The lower half of a microscope's condenser houses the iris, carries the lens holder and clamps into a mount with a 37 mm bore, from which it can be lifted by only 7 mm before it comes out forward. Heights count from the mount's top face: an M4 thumbscrew with a conical point presses from the front at -5 mm; six iris leaves turn on 1.5 mm pins, 19.8 mm from the axis, below a ring 45.8 mm wide at 11.25 to 12.25 mm, whose 5 mm lever swings 30 degrees, from 42 to 12 degrees left of front; and the lens holder has an M47 x 0.5 thread and a shoulder at 17 mm. Light 22 mm wide must pass, as must a phase insert of 30 x 6 mm, slid across under the iris, and we build 2,000 a year.

Nearly every interface is round, so I turn it from aluminium 6061-T6, then mill two openings and anodise it black against stray light.

The spigot is 36.95 mm wide, 0.05 less than the mount, and 6.5 mm long, so it comes free within the 7 mm of lift. Between its ends, its side is cut to a cone that narrows upward. The thumbscrew presses on that slope and draws the 50 mm flange down onto the mount, which a plain cylinder wouldn't do.

Above is a cup with a 46 mm bore for the iris ring. Six 1.55 mm holes in its floor take the leaf pins, and the light passes through a 22.6 mm bore. The notch for the lever is open at the top, so the ring drops in with its lever on, and the notch's ends stop the lever after 30 degrees.

A slot of 36.4 x 6.4 mm runs through from front to back for the phase insert, and leaves 1.8 mm under the iris floor. The leaf pins stand 2.25 mm above the floor, up to the ring, so 4 mm pins would need holes 1.75 mm deep. A drill's point goes 0.47 mm deeper, and four of the six holes would break through into the slot by 0.42 mm, where a burr or cement can catch the insert; even flat bottoms would leave only 0.05 mm. I therefore mill the holes flat-bottomed and 1.25 mm deep, which leaves 0.55 mm of floor, and ask the iris's designer for pins 3.5 mm long, cut from 1.5 mm ground rod. Cement them in, seated on the bottoms of their holes.

The model, in FreeCAD:

```python
"""Condenser body. Z is the optical axis and points up, the front is -Y, and the mount's top face is at z = 139."""

import FreeCAD as App
import Part
from FreeCAD import Vector
from math import cos, radians, sin, tan

BEVEL = tan(radians(30))  # slope of the spigot's cone, 30 degrees from the axis
SPIGOT_D = 36.95
SPIGOT_Z = 132.5
IRIS_Z = 148
LEAVES = 6
LEAF_PIVOT = (19.8, 0)
IRIS_SWING = 30
LEVER_ANGLE = 228
EDGE = 0.2  # chamfer on the square outer edges, except the spigot's bottom edge


def polar(r, angle, z=0):
    return Vector(r * cos(radians(angle)), r * sin(radians(angle)), z)


def prism(points, height):
    """Extrudes the polygon through some points upwards."""
    return Part.Face(Part.makePolygon(points + points[:1])).extrude(Vector(0, 0, height))


def turned(*profile):
    """A round piece from (diameter, z) points."""
    points = [Vector(d / 2, 0, z) for d, z in profile]
    face = Part.Face(Part.makePolygon(points + points[:1]))
    return face.revolve(Vector(0, 0, 0), Vector(0, 0, 1), 360)


def leaf_pivot_hole(angle):
    """Flat-bottomed, to stay clear of the port; a 3.5 mm pin stands 2.25 mm out of it."""
    d, depth = 1.55, 1.25
    hole = turned((0, 0.5), (d, 0.5), (d, -depth), (0, -depth))
    return hole.translated(polar(LEAF_PIVOT[0], angle, IRIS_Z))


def lever_notch():
    end = LEVER_ANGLE + IRIS_SWING
    a = polar(2.5, LEVER_ANGLE - 90, 150)
    b = polar(2.5, end + 90, 150)
    return prism([a, a + polar(30, LEVER_ANGLE), b + polar(30, end), b], 7)


PORT_ENDS = [(-15, 143), (15, 143)]


def port(width):
    (x0, z), (x1, _) = PORT_ENDS
    r = width / 2
    y = -30
    outline = Part.Wire([
        Part.makeLine(Vector(x0, y, z - r), Vector(x1, y, z - r)),
        Part.Arc(Vector(x1, y, z - r), Vector(x1 + r, y, z), Vector(x1, y, z + r)).toShape(),
        Part.makeLine(Vector(x1, y, z + r), Vector(x0, y, z + r)),
        Part.Arc(Vector(x0, y, z + r), Vector(x0 - r, y, z), Vector(x0, y, z - r)).toShape(),
    ])
    return Part.Face(outline).extrude(Vector(0, 60, 0))


def condenser_blank():
    neck = SPIGOT_D - 6 * BEVEL  # the thumb screw bears on this cone and draws the condenser down
    return turned(
        (22.6, SPIGOT_Z), (SPIGOT_D, SPIGOT_Z), (SPIGOT_D, SPIGOT_Z + 0.5), (neck, SPIGOT_Z + 3.5), (neck, 137.5),
        (SPIGOT_D - 2 * EDGE, 137.5), (SPIGOT_D, 137.5 + EDGE), (SPIGOT_D, 139),
        (50 - 2 * EDGE, 139), (50, 139 + EDGE), (50, 156 - EDGE), (50 - 2 * EDGE, 156),
        (47, 156), (47, 152.2), (46, 152.2), (46, IRIS_Z), (22.6, IRIS_Z))


body = condenser_blank()
body = body.cut(port(6.4))  # port for phase inserts
body = body.cut(lever_notch())
for k in range(LEAVES):
    body = body.cut(leaf_pivot_hole(360 / LEAVES * k))

result = body.removeSplitter()
Part.show(result)
```
